A small linkage of flat steel plates turns the auxiliary switch of a circuit breaker whenever the poles close. Three of its joints need the same pivot pin.

- Each joint: one plate 2 mm thick and one 3 mm thick, side by side, with 6 mm reamed eyes. In one joint the thinner plate has a 6.2 mm slot instead, along which the pin slides.
- The plates must swing freely, with 0.3 to 0.5 mm of end play in all.
- In the tightest joint a fixed wall stands 2.8 mm beyond the outer face of the thinner plate.
- Load: the switch takes 1 N m at a lever of at least 23.7 mm, so 1 / 0.0237 = 42 N.
- Life: 3,000 operations without regreasing.
- The pin goes in from one side and can be taken out again for service.
- Quantity: 4,500 a year.

With 42 N on it, strength decides nothing here: 42 / 27.8 mm2 is 1.5 MPa in shear. What matters is free movement, little length and easy removal.

The pin is turned from free-cutting steel bar, with head, shank and groove in one piece, and zinc plated 5 µm thick.

- **Shank, 5.95 mm.** It runs in the 6 mm eyes with 0.05 mm of play.
- **Head, 9 mm diameter and 1.5 mm thick.** It stops the pin on one side.
- **Groove for a retaining clip.** It begins 5.4 mm from the head. The plates take 5 mm, which leaves 0.4 mm of end play. A clip pushes on from the side and comes off again, which a riveted end would not allow.
- **Short end.** The pin reaches only 2 mm past the start of the groove. In the tightest joint this leaves 0.6 mm to the wall.

The part in OpenSCAD (millimetres):

```openscad
// Link pin.

$fn = 96;

RUN = 0.05;
CLIP = [4, 9, 0.7];  // DIN 6799
PIN_HEAD = 1.5;

d = 6;
grip = 5.4;
lead = 0.5;

shaft_r = (d - RUN) / 2;
head_r = (d + 3) / 2;
groove_r = CLIP[0] / 2;
groove_end = grip + CLIP[2] + 0.05;
end = grip + CLIP[2] + 1.3;

// A round piece along z. Both ends are chamfered.
rotate_extrude()
    polygon([
        [0, -PIN_HEAD],
        [head_r - lead, -PIN_HEAD],
        [head_r, -PIN_HEAD + lead],
        [head_r, 0],
        [shaft_r, 0],
        // the groove for its clip
        [shaft_r, grip],
        [groove_r, grip],
        [groove_r, groove_end],
        [shaft_r, groove_end],
        [shaft_r, end - lead],
        [shaft_r - lead, end],
        [0, end]
    ]);
```
